- Needed: 12,000 a year, four to each plug-in unit, two at its left edge and two at its right.
- Job: reach behind a plain flange of the cabinet, draw the unit in by about 3 mm and hold it there.
- Datum: the axis of the latch stud and the rear face of the unit's back, against which the part rests.
- The stud drives it by a 4.5 mm square tail of soft steel. It carries the part 3.2 mm away from the back, turns it 180 degrees and lets it spring back.
- The flange begins at the unit's side, 12 mm from the axis. When parked, the part must stay inside that line.
- A fixed nut, 10 mm across its upright flats, is centred 16.5 mm above the axis. It must stop the turn at both ends.
- Load: up to 150 N at the flange's edge.
- Dry indoor air.

A half turn has to become a pull, so the pawl carries its own ramp. It is stamped from 2.28 mm mild steel, which bends easily, and zinc plated.

It reaches 22 mm from the stud, which puts 10 mm behind the flange. On each side an ear about 12 mm long is bent back by 15 degrees. The leading ear slips behind the flange and climbs, drawing the unit in by 12 x sin 15° = 3.1 mm.

Both ears start 5 mm off the axis, half the nut's width. One ear's edge therefore meets a flat of the nut when parked, the other when latched. Because the ears are symmetrical, the same pawl can turn either way and serves both sides of the unit. The hub extends only 7 mm the other way, well inside the 12 mm limit.

The weakest section runs beside the square hole, 9.4 mm wide. There 150 N x 9.7 mm / 8.1 mm³ gives about 180 MPa, below the steel's 235.

The model, in build123d:

```python
"""Pawl. The stud's axis is Z; the face at z = GA13 rests against the unit's back, and the ears bend away from it, toward -Z."""

from math import cos, radians, sin
from build123d import *

GA13 = 2.28
STOP_FLATS = 10
STUD_SQUARE = 4.5
PAWL_REACH, PAWL_EAR, PAWL_HUB, PAWL_RAMP = 22, 19, 7, 15


def polar(radius, angle):
    return radius * cos(radians(angle)), radius * sin(radians(angle))


def folded(points, t, radius=None):
    """Section of bent sheet about its middle line, with one inner radius or a list of them."""
    radii = radius if isinstance(radius, list) else [radius or t] * (len(points) - 2)
    with BuildSketch(mode=Mode.PRIVATE) as section:
        with BuildLine():
            FilletPolyline(*points, radius=[r + t / 2 for r in radii])
        trace(line_width=t)
    face = section.face()
    return face if face.normal_at().Z > 0 else -face


# Its ears are ramps that climb behind a flange of the cabinet; one meets the stop screw's nut when parked, the other when latched
t, ear, knee = GA13, STOP_FLATS / 2, PAWL_HUB + 1
tip = Vector(knee, t / 2) + polar(PAWL_EAR - PAWL_HUB, -PAWL_RAMP)
with BuildPart() as pawl:
    with BuildSketch(Plane.YZ.offset(ear)):
        add(folded([(-tip.X, tip.Y), (-knee, t / 2), (knee, t / 2), tip], t))
    extrude(amount=PAWL_REACH - ear)

    def ear_corners():
        return pawl.edges().filter_by(lambda e: abs(e.length - t) < 0.01 and abs(e.center().Y) > knee + 1)

    chamfer(ear_corners().group_by(Axis.X)[-1], 10)
    fillet(ear_corners(), 2)
    with BuildSketch():
        with Locations((ear, 0)):
            RectangleRounded(2 * (PAWL_HUB + ear), 2 * PAWL_HUB, PAWL_HUB - 1)
        Rectangle(STUD_SQUARE + 0.1, STUD_SQUARE + 0.1, mode=Mode.SUBTRACT)
    extrude(amount=t)

result = pawl.part
```
